Our mobile sprayer stops suddenly when someone steps in its way, and up to 130 L of paint then runs up the hopper's walls. I want a top edge that turns the wave back and gives the lid something to seal on.

The hopper is a rectangular box of 2 mm stainless sheet, 460 × 640 mm outside, with open upright walls. The lid carries a foam frame 14 mm wide, whose middle runs 15 mm inside the hopper's outer faces.

An upright pipe stands inside, 100 mm from the outer face of one 640 mm wall and 120 mm from the outer face of one 460 mm wall. The bend on its top has to be unscrewed through the opening and sweeps a radius of 64 mm. Operators pour from pails. Paint and wash water reach everything. Yearly number: 100.

A flat frame welded on the walls does both jobs: it overhangs inward against the wave, and its top is the seat for the seal. The outside follows the hopper at 460 × 640 mm.

The frame is 30 mm wide. The 14 mm foam then has 8 mm of seat on either side, which allows for a lid that closes slightly off. The pipe limits the width: the frame's edge is 100 − 30 = 70 mm from the pipe's axis, and the bend needs 64 mm to turn. An opening of 400 × 580 mm remains for pouring.

It is cut by laser from 2 mm 304, the same sheet as the walls, so it welds to them without a change of thickness. The inner corners have a 20 mm radius, which is easier to wipe clean than a sharp corner.

The model, in OpenSCAD:

```openscad
// Hopper rim.
// Turns a wave back, and is the seat of the lid's seal.
// x counts from the front of the sprayer's cabinet, 620 ahead of the hopper's front face; y = 0 is the hopper's middle. The underside, z = 0, lies on the walls.

$fn = 96;

HOPPER_X = [620, 1080];
HOPPER_Y = 320;
HOPPER_T = 2;
RIM_W = 30;
RIM_R = 20;
eps = 0.01;

// A rectangle between two corners, with rounded corners.
module rectangle(u, v, r = 0) {
    translate([u[0], v[0]])
        offset(r = r)
            translate([r, r])
                square([u[1] - u[0] - 2 * r, v[1] - v[0] - 2 * r]);
}

module hopper_rim() {
    difference() {
        linear_extrude(HOPPER_T)
            rectangle(HOPPER_X, [-HOPPER_Y, HOPPER_Y]);
        translate([0, 0, -eps])
            linear_extrude(HOPPER_T + 2 * eps)
                rectangle([HOPPER_X[0] + RIM_W, HOPPER_X[1] - RIM_W],
                          [-HOPPER_Y + RIM_W, HOPPER_Y - RIM_W], RIM_R);
    }
}

hopper_rim();
```
